Heights are from the motor's rear plate, rearward positive. On the tail of a servo motor's shaft we mount a code disc and a ring magnet; design the carrier for both.

The tail is 7.98 mm across, from a shoulder at −1 mm to its end at 8.5 mm. It has a flat 3.5 mm from the axis, which must set the carrier's angle. The disc has a 12.7 mm bore and is 0.2 mm thick; its front face belongs at 5 mm, in the middle of a sensor slot, and it must run true. The magnet has a 10 mm bore, is 2 mm thick and lies from 7 to 9 mm. Both are bonded. The magnet has four poles on its face, which time Hall sensors; a change of poles must lie at the middle of the flat.

The plate's opening is 18 mm across, and the sensor body starts 9.2 mm from the axis. A circuit board lies at 10.2 mm. The shaft turns at up to 5,800 rpm. We build 1,200 a year.

Runout of the disc becomes an angle error, so the bore and both seats are turned in one chucking, from 6061-T6 bar.

The hub is a stepped sleeve, 10 mm long. Its front face rests on the shaft's shoulder, which puts the disc at its height without a gauge. The body is 16 mm across: 1 mm clear of the plate's opening and 1.2 mm clear of the sensor.

The disc sits on the body's rear face, round a 12.65 mm step. The magnet sits on that step, round a 9.95 mm one. Each has 0.05 mm of play in diameter for glue. That would let the disc sit 0.025 mm off centre, so a jig centres it on the bore until the glue has set. The magnet is bonded in a jig too, with a change of its poles at the set screw. The hub ends flush with the magnet at 9 mm, 1.2 mm under the board.

One M3 thread at 2 mm takes a set screw that bears on the shaft's flat, so it fixes both grip and angle. The 4 mm wall gives it enough thread.

The part in CadQuery (millimetres):

```python
"""Encoder hub. The shaft's shoulder centres the disc in the sensor's slot, and the set screw on its flat times the magnet's Hall signals."""

import cadquery as cq

EDGE = 0.3
M3 = 3
EHUB_D = 16
EHUB_BORE = 8
EHUB_START = -1
SET_SCREW_AT = 2
DISC_BORE = 12.7
DISC_AT = 5
POLE_RING_BORE = 10
POLE_RING_T = 2
POLE_RING_AT = 7
GLUE_PLAY = 0.05
EHUB_END = POLE_RING_AT + POLE_RING_T
EHUB_STEPS = [(EHUB_D, EHUB_START, DISC_AT), (DISC_BORE - GLUE_PLAY, DISC_AT, POLE_RING_AT), (POLE_RING_BORE - GLUE_PLAY, POLE_RING_AT, EHUB_END)]

hub = cq.Workplane("XY")
for d, start, end in EHUB_STEPS:
    step = cq.Workplane("XY", origin=(0, 0, start)).circle(d / 2).extrude(end - start)
    hub = hub.union(step.faces(">Z").edges().chamfer(EDGE))

hub = hub.faces(">Z").workplane().hole(EHUB_BORE)
hub = hub.faces("<Z").edges().chamfer(EDGE)

set_screw = cq.Workplane("XZ", origin=(0, 0, SET_SCREW_AT)).circle(M3 / 2).extrude(-EHUB_D)

result = hub.cut(set_screw)
```
